When a robot's elbow overruns, a lug on the forearm swings against this part, which is fixed on the lower link's gear flange.

Datum: elbow axis, flange face z 0, angles from the part's middle.
- Flange, 132 mm circle: M5 screws at ±30°; 6 mm dowels at ±15°, 6 mm proud; a fixed screw head at 0°, 8.5 mm wide and 5 high.
- The lug's flank must meet a soft pad at 22.5° and steel at 18.5°, on either side. The lug starts at z 12.
- The two pads are 16 mm wide, 24 high and 16 thick. Each has a 6.9 mm round root, centred 2.5 mm behind its back. They are changed from above.
- Room: radius 58 to 72 up to z 11, then 58 to 79 up to z 47.
- Load: 250 N m from the drive, either way, and the swing of a 20 kg load at 450 mm, at up to 564° a second.
- 400 a year.

At the pads' radius of 68.5 mm, 250 N m is 3.6 kN, in a ring about 20 mm wide. That calls for steel: C45, milled from plate and blackened.

The base is an arc from 59 to 71 mm radius. Two dowels carry the push, each with 1.9 kN over 28 mm², or 67 MPa, so it doesn't depend on friction. Two M5 screws hold the base down through toes 6 mm thick. A slot underneath, 9.5 × 5.5 mm, clears the fixed screw head.

A tooth rises to 42 mm, with a pad on each side standing on a step at 18 mm. The step's flank lies at 18.5°, so the lug squeezes a pad by 4°, or 4.8 of its 16 mm, and then lands on steel. There 3.8 kN on 12 × 6 mm gives about 53 MPa.

These sums cover the drive's push alone. At 564° a second the 20 kg load brings 196 J, and a pad that yields 4.8 mm under 3.6 kN takes at most 17 J. To stop the load within those 4.8 mm takes 41 kN, eleven times what the dowels and the step are reckoned for, so the part alone doesn't stop an arm at full speed. The room has no travel to spare for a softer stop. So the drive's designer is asked for a monitored speed limit that falls toward both ends of the elbow's range, to 20° a second at the end itself, 1.5° before the pad, and that cuts the torque beyond it. Cutting the torque alone doesn't slow the arm, as the elbow has no brake. So the limit must everywhere be low enough for the motor, with its windings shorted, to bring the loaded arm down to that speed in the way that is left, also when the power fails. That braking distance is still to be measured, and until the limit is set by it, the elbow runs no faster than 20° a second outside that test. At 20° a second the load brings 0.25 J and the forearm about as much. A pad of 70 Shore A rubber gives about 1 kN at 4.8 mm and takes about 2 J, so it stops both.

Round sockets of 7 mm, open at the flanks, key the pads' roots. An M5 thread between them takes one screw and a 15 mm washer that hold both pads down.

The model, in CadQuery:

```python
"""Stop block. On two dowels in the elbow reducer's flange. The forearm's lug squeezes a pad by 30%, and then meets the steel step on which that pad stands."""

import math
import cadquery as cq

SWING_2 = 150
DOWEL_D, DOWEL_L, DOWEL_FIT = 6, 12, 0.02  # a dowel is that much tight in one piece and free in the other
TRACK_IN = 58
TRACK_OUT = 79
STOP_LUG_ANGLE = 6
PAD_OVERRUN, STEP_OVERRUN = 1.5, 5.5  # degrees from the range's end to the pad, and to the steel step under it; the links would meet at 7
PAD_H = 24
PAD_T = 16
ROOT_D = 7
ROOT_SINK = 2.5
STOP_R, STOP_BLOCK_W, STOP_PITCH, TOE_H, HEEL_H, STEP_H, TOE_ANGLE = 59, 12, 30, 6, 11, 18, 25.5  # inner radius, width, degrees between screws, and the base's three levels
FLANGE_PCD = 132
PITCH = {3: 0.5, 4: 0.7, 5: 0.8, 6: 1, 8: 1.25, 11: 0.75, 12: 1, 25: 1.5}  # fine threads above M8
CLEARANCE = {3: 3.4, 4: 4.5, 5: 5.5, 6: 6.6, 8: 9, 12: 14}


def ring(pcd, count, start=0, x=0, y=0):
    """Points on a bolt circle."""
    turns = (math.radians(start + 360 * k / count) for k in range(count))
    return [(x + pcd / 2 * math.cos(a), y + pcd / 2 * math.sin(a)) for a in turns]


def both_sides(half):
    return [*half, *((x, -y) for x, y in reversed(half) if y)]


def drilled(d, depth, drill_d, drill_depth):
    """A cutter that rises from the origin: a tapped or reamed hole, and its drill's end with the cone."""
    r, small = d / 2, drill_d / 2
    tip = drill_depth + small * math.tan(math.radians(20))
    return (
        cq.Workplane("XZ")
        .polyline([(0, 0), (r, 0), (r, depth), (small, depth), (small, drill_depth), (0, tip)])
        .close()
        .revolve(360, (0, 0), (0, 1))
    )


PAD_R = (TRACK_IN + TRACK_OUT) / 2
PAD_ANGLE, STEP_ANGLE = (180 - SWING_2 - STOP_LUG_ANGLE - overrun for overrun in (PAD_OVERRUN, STEP_OVERRUN))
TOOTH_H, TOOTH_R, HEAD_SLOT_W, HEAD_SLOT_H = STEP_H + PAD_H, TRACK_OUT - 1, 9.525, 5.5
STOP_LEVELS = [(PAD_ANGLE, -PAD_T, STEP_H), (STEP_ANGLE, 0, HEEL_H), (TOE_ANGLE, 0, TOE_H)]  # each flank's angle, its distance from that ray, and the floor beside it
STOP_SCREWS, STOP_DOWELS = (both_sides(ring(FLANGE_PCD, 1, k * STOP_PITCH)) for k in (1, 0.5))


def beside_tooth(side, angle, along, out):
    """A place beside the stop block's tooth: along a ray from the joint's axis, and out from that ray."""
    return cq.Location((0, 0, 0), (0, 0, 1), side * angle) * cq.Location((along, side * out, 0))


PAD_ROOTS = [beside_tooth(side, PAD_ANGLE, PAD_R, -PAD_T - ROOT_SINK).toTuple()[0][:2] for side in (1, -1)]
PAD_SCREW = (PAD_ROOTS[0][0], 0)


def stop_block_outline(outer, z=0):
    """An arc-shaped slot with round ends, from STOP_R to the outer radius."""
    c, s = math.cos(math.radians(STOP_PITCH)), math.sin(math.radians(STOP_PITCH))
    middle, half = (STOP_R + outer) / 2, (outer - STOP_R) / 2
    end_x, end_y = middle * c - half * s, middle * s + half * c
    return (
        cq.Workplane("XY", origin=(0, 0, z))
        .moveTo(STOP_R * c, -STOP_R * s)
        .threePointArc((STOP_R, 0), (STOP_R * c, STOP_R * s))
        .threePointArc((end_x, end_y), (outer * c, outer * s))
        .threePointArc((outer, 0), (outer * c, -outer * s))
        .threePointArc((end_x, -end_y), (STOP_R * c, -STOP_R * s))
        .close()
    )


block = stop_block_outline(STOP_R + STOP_BLOCK_W).extrude(STEP_H)
block = block.union(stop_block_outline(TOOTH_R, STEP_H).extrude(PAD_H))

for angle, out, floor in STOP_LEVELS:
    beside = cq.Workplane("XY", origin=(0, 0, floor)).box(STOP_R, STOP_R, TOOTH_H, centered=(True, True, False)).val()
    for side in (1, -1):
        block = block.cut(cq.Workplane(obj=beside.moved(beside_tooth(side, angle, STOP_R, out + STOP_R / 2))))

block = block.cut(cq.Workplane("XY").center(STOP_R, 0).rect(STOP_R, HEAD_SLOT_W).extrude(HEAD_SLOT_H))

# the pads' roots and their screw, from above
block = block.cut(cq.Workplane("XY", origin=(0, 0, STEP_H)).pushPoints(PAD_ROOTS).circle(ROOT_D / 2).extrude(PAD_H))
tap = drilled(5, 11, 5 - PITCH[5], 11 + 2 * PITCH[5])
block = block.cut(tap.mirror("XY").translate((*PAD_SCREW, TOOTH_H)))

# the block's own screws and dowels, from below
block = block.cut(cq.Workplane("XY").pushPoints(STOP_SCREWS).circle(CLEARANCE[5] / 2).extrude(TOE_H))
ream = drilled(DOWEL_D + DOWEL_FIT, DOWEL_L / 2 + 0.5, DOWEL_D - 0.2, DOWEL_L / 2 + 1.5)
for x, y in STOP_DOWELS:
    block = block.cut(ream.translate((x, y, 0)))

result = block
```
